A vane vacuum pump's iron cylinder needs its rear end closed, the rotor's tail carried, and two oil flows led back into the chamber. Origin: rotor axis on the inner face; x points out of the cylinder, z up, axes right-handed; (y, z) in mm.
- Cylinder: 70 bore centred at (3.2, −3.2), outside radius 45; 2 mm cord O-ring.
- M6 × 25 screws at (3.2, 45.9), (48.3, −19.6), (−42, −19.6). The plate is shifted to set a 0.04 gap, then doweled, 5 mm, at (42.2, 21.2), (−4.8, −48.5).
- Rotor 61; slot roots 11 to 15 from the axis; 20 mm journal ends at x 15. Needle bearing 20 × 26 × 12 starts at x 1; 340 N.
- Oil from bearing and slot roots must spill into a cell shut from the inlet: 193° to 280° from the top, turning through +y.
- Filter oil arrives by an M8 × 1 banjo at (−19, −27), face at x 26, and needs metering.
- Oil at 80 °C. 3,000 a year.

No shaft leaves at this end, so the hub is blind and needs no seal. The pocket is 22 mm deep, 7 mm beyond the journal, with a 7 mm floor behind it. Cast iron matches the cylinder's growth and gives a ground face for the rotor to run against; sand casting forms hub, lugs and banjo boss together.

A recess 36 mm across and 2 mm deep joins the bearing to the slot roots. From it a groove 2 mm wide and only 0.5 mm deep runs out at 230°. It ends 33 mm from the axis, past the rotor's 30.5 mm edge, so the oil spills into a cell that the inlet no longer reaches.

The filter's oil comes down a 4 mm drilling to a 0.8 mm jet. The jet opens at 33 mm radius, 215° round, clear of the rotor's face and also in a shut cell. Its small bore limits the gas that comes with the oil.

The part in CadQuery (millimetres):

```python
"""Rear plate. Its groove spills the oil that has passed the slot roots and both bearings into a shut cell."""

from math import acos, atan2, cos, degrees, hypot, radians, sin, tan
import cadquery as cq


def polar(radius, angle, centre=(0, 0)):
    """(y, z) at an angle from the top, counted the way the rotor turns."""
    return centre[0] + radius * sin(radians(angle)), centre[1] + radius * cos(radians(angle))


DRAFT, STOCK = 1.5, 2
GROOVE_W = 3
GROOVE_H = 1.5
LEAD_IN, LEAD_ANGLE = 1.2, 30
CLEAR_M6 = 6.6
BANJO_TAP = (8, 1, 10)
BORE = 70
LENGTH = 70
ROTOR_D = 61
SEAL_GAP = 0.04
SEAL_LINE = -45
HALF = LENGTH / 2
CENTRE = polar((BORE - ROTOR_D) / 2 - SEAL_GAP, SEAL_LINE + 180)
BEARING_D = 26
BEARING_SEAT = BEARING_D - 0.03
BODY_R = 45
LUG_R = 9
EAR_R = 6
DOWEL_D = 5
TIE_PLACES = ((49, 0), (48, 110), (48, 250))  # radius and angle about the bore's centre
DOWEL_PLACES = ((46, 58), (46, 190))
TIES = [polar(*place, CENTRE) for place in TIE_PLACES]
DOWELS = [polar(*place, CENTRE) for place in DOWEL_PLACES]
PLATE_T = 14
LUG_T = 15
HUB_D = 40
REAR_HUB = 29
REAR_POCKET = 22
PLATE_RING = 75
LUG_SPOT = 20
OILWAY_W = 2
OIL_SPOT = 17
RETURN_JET = 0.8
JET_L = 4
RETURN_DRILL = 4
VENT_D, VENT_DEPTH = 36, 2  # joins the slot roots and the bearings
RETURN_PORT, SPILL_AT, SPILL_H = (-19, -27), polar(32, 230), 0.5  # both in a cell that the inlet no longer reaches
EDGE_R = 3
COVER_PAD = 61
RETURN_SEAT = COVER_PAD - HALF
POST_D = 17


def outline(x):
    """The plate's outline at x, with its draft, which starts at the stock's face."""
    grow = -(x + STOCK) * tan(radians(DRAFT))
    body_r, corner_r = BODY_R + grow, BODY_R + EDGE_R
    ears = []
    for places, r in ((TIE_PLACES, LUG_R), (DOWEL_PLACES, EAR_R)):
        for reach, angle in places:
            # angle between the ear and the centres of the fillets beside it
            swing = degrees(acos((corner_r**2 + reach**2 - (r + EDGE_R) ** 2) / (2 * corner_r * reach)))
            ears.append((angle, reach, r, swing))
    ears.sort()

    last = ears[-1][0] + ears[-1][3] - 360
    wire = cq.Workplane("YZ", origin=(x, 0, 0)).moveTo(*polar(body_r, last, CENTRE))
    for angle, reach, r, swing in ears:
        ear = polar(reach, angle, CENTRE)
        start, end = [
            tuple(e + (c - e) * (r + grow) / (r + EDGE_R) for e, c in zip(ear, polar(corner_r, a, CENTRE)))
            for a in (angle - swing, angle + swing)
        ]
        wire = (
            wire.threePointArc(
                polar(body_r, (last + angle - swing) / 2, CENTRE), polar(body_r, angle - swing, CENTRE)
            )
            .tangentArcPoint(start, relative=False)
            .threePointArc(polar(reach + r + grow, angle, CENTRE), end)
            .tangentArcPoint(polar(body_r, angle + swing, CENTRE), relative=False)
        )
        last = angle + swing
    return wire.close().val()


def spoke(x, end, width):
    """A slot at x that runs from the axis to a point."""
    return (
        cq.Workplane("YZ", origin=(x, 0, 0))
        .center(end[0] / 2, end[1] / 2)
        .slot2D(hypot(*end) + width, width, degrees(atan2(end[1], end[0])))
    )


# The casting with its stock already off, except on the return boss; its working face is at x = 0
block = cq.Workplane(obj=cq.Solid.makeLoft([outline(0), outline(PLATE_T)], True))
hub = cq.Workplane("YZ", origin=(PLATE_T, 0, 0)).circle(HUB_D / 2).extrude(REAR_HUB - PLATE_T, taper=3)
return_boss = spoke(PLATE_T, RETURN_PORT, OIL_SPOT).extrude(RETURN_SEAT - PLATE_T + STOCK, taper=3)
casting = block.union(hub.union(return_boss))
root = casting.faces("|X").faces(">X[-3]").val().innerWires()[0].Edges()
casting = casting.newObject(root).fillet(EDGE_R)
posts = (
    cq.Workplane("YZ", origin=(PLATE_T, 0, 0))
    .pushPoints(TIES)
    .circle(POST_D / 2)
    .extrude(LUG_T - PLATE_T, taper=5)
)
casting = casting.union(posts)

plate = (
    casting.copyWorkplane(cq.Workplane("YZ"))
    .pushPoints(TIES)
    .circle(CLEAR_M6 / 2)
    .cutThruAll()
    .pushPoints(DOWELS)
    .circle(DOWEL_D / 2)
    .cutThruAll()
    .pushPoints([CENTRE])
    .circle(PLATE_RING / 2 + GROOVE_W)
    .circle(PLATE_RING / 2)
    .cutBlind(GROOVE_H)
)

# vent, lead-in and bearing seat
seat_r = BEARING_SEAT / 2
pocket = (
    cq.Workplane("XY")
    .polyline(
        [
            (0, 0),
            (0, VENT_D / 2),
            (VENT_DEPTH, VENT_D / 2),
            (VENT_DEPTH, seat_r + LEAD_IN * tan(radians(LEAD_ANGLE))),
            (VENT_DEPTH + LEAD_IN, seat_r),
            (REAR_POCKET, seat_r),
            (REAR_POCKET, 0),
        ]
    )
    .close()
    .revolve(360, (0, 0), (1, 0))
)
plate = plate.cut(pocket)

# oil groove
plate = plate.cut(spoke(0, SPILL_AT, OILWAY_W).extrude(SPILL_H))

# oil return: spot face, thread, drilled way and jet
tap_d, pitch, tap_depth = BANJO_TAP
core_r, drill_r, jet_r = (tap_d - pitch) / 2, RETURN_DRILL / 2, RETURN_JET / 2
core_end = RETURN_SEAT - tap_depth - 2 * pitch
point = tan(radians(70))
port = (
    cq.Workplane("XY", origin=(0, *RETURN_PORT))
    .polyline(
        [
            (RETURN_SEAT + 5, 0),
            (RETURN_SEAT + 5, LUG_SPOT / 2),
            (RETURN_SEAT, LUG_SPOT / 2),
            (RETURN_SEAT, tap_d / 2),
            (RETURN_SEAT - tap_depth, tap_d / 2),
            (RETURN_SEAT - tap_depth, core_r),
            (core_end, core_r),
            (core_end - (core_r - drill_r) / point, drill_r),
            (JET_L, drill_r),
            (JET_L - (drill_r - jet_r) / point, jet_r),
            (0, jet_r),
            (0, 0),
        ]
    )
    .close()
    .revolve(360, (0, 0), (1, 0))
)

result = plate.cut(port)
```
